We need the shaft that drives a 550 mm scrubbing roller from one end, at 1,350 rpm and up to 5.3 N m, in dirty water. 3,000 a year.

Datum is the inner face of the inner bearing. Outward lie two 6002 bearings (15 × 32 × 9) with a 2 mm spacer, then a pulley of bore 15 with a 5 mm key. The pulley's hub starts at 20, its belt runs at 33 with a 200 N pull, and its end washer seats at 35.5. An M6 screw holds it. A 0.3 mm shield ring lies on the datum face.

Inward, the roller's end is 8 away. Its socket has bore 20.2, is 52.5 deep from the datum and has a slot 7 wide, open outward from 26.5. The first 3 mm of its mouth flare out to 26 and guide nothing. The roller may shift 2.5 either way. With its other bearing removed, the roller's free end must not drop more than 9 mm.

The free end decides the nose. It is 20 mm thick and 50 mm long, as deep as the socket allows when the roller shifts. About 36 mm of it guides the bore, so 0.2 mm of play lets the far end drop only about 3 mm. A 3 mm taper leads it in.

A 6 mm cross hole, 20 mm inside the datum, takes a pin that drives the roller's slot. At 5.3 N m the pin sees 5.3 / 0.02 = 265 N in each shear plane.

The journal is 15.01 mm for a tight bearing fit. Its end stops at 35, 0.5 mm short of the washer's seat, so the M6 screw clamps pulley, bearings, spacer and shield ring against the shoulder. The keyway is 12 mm long and 3 mm deep.

Stainless 303 resists the water and cuts easily. The nose keeps the drawn bar's size, so only journal and taper are turned to size; keyway and cross hole are milled.

CAD program (OpenSCAD, mm):

```openscad
// Drive shaft. z = 0 is the face of the inner bearing, and its shoulder clamps the sealing ring to this; the cross pin in its nose drives the roller.

$fn = 96;
eps = 0.01;

HOOD_Y = 280;
END_T = 3;
CARRIER_T = 22;
CARRIER_IN = HOOD_Y + END_T;
CARRIER_OUT = CARRIER_IN + CARRIER_T;
SHAFT_END = CARRIER_OUT + 13;
DOG_Y = 263;
KEY_Y = CARRIER_OUT + 5.5;

// bearing 6002 and its sealing ring; key 5 x 5 x 12 in a way 3 deep
JOURNAL = 15.01;
DOG_D = 20;
DOG_L = 50;
DOG_LEAD = 3;
RING_T = 0.3;
KEY = [12, 5, 3];
SHAFT_L = SHAFT_END - CARRIER_IN;

// A round piece about z from its profile of [diameter, z].
module turned(profile) {
    rotate_extrude()
        polygon([for (p = profile) [p[0] / 2, p[1]]]);
}

module blank() {
    turned([
        [0, -DOG_L],
        [DOG_D - 2 * DOG_LEAD, -DOG_L],
        [DOG_D, DOG_LEAD - DOG_L],
        [DOG_D, -RING_T],
        [JOURNAL, -RING_T],
        [JOURNAL, SHAFT_L - 0.5],
        [JOURNAL - 1, SHAFT_L],
        [6, SHAFT_L],
        [6, SHAFT_L - 13],
        [5, SHAFT_L - 13],
        [5, SHAFT_L - 17],
        [0, SHAFT_L - 18.5]
    ]);
}

module keyway() {
    translate([JOURNAL / 2 - KEY[2], 0, KEY_Y - CARRIER_IN])
        rotate([0, 90, 0])
            linear_extrude(KEY[2] + 1)
                hull()
                    for (side = [-1, 1])
                        translate([side * (KEY[0] - KEY[1]) / 2, 0])
                            circle(d = KEY[1]);
}

module pin_hole() {
    translate([0, 0, DOG_Y - CARRIER_IN])
        rotate([0, 90, 0])
            cylinder(d = 6, h = DOG_D + 2 * eps, center = true);
}

difference() {
    blank();
    keyway();
    pin_hole();
}
```
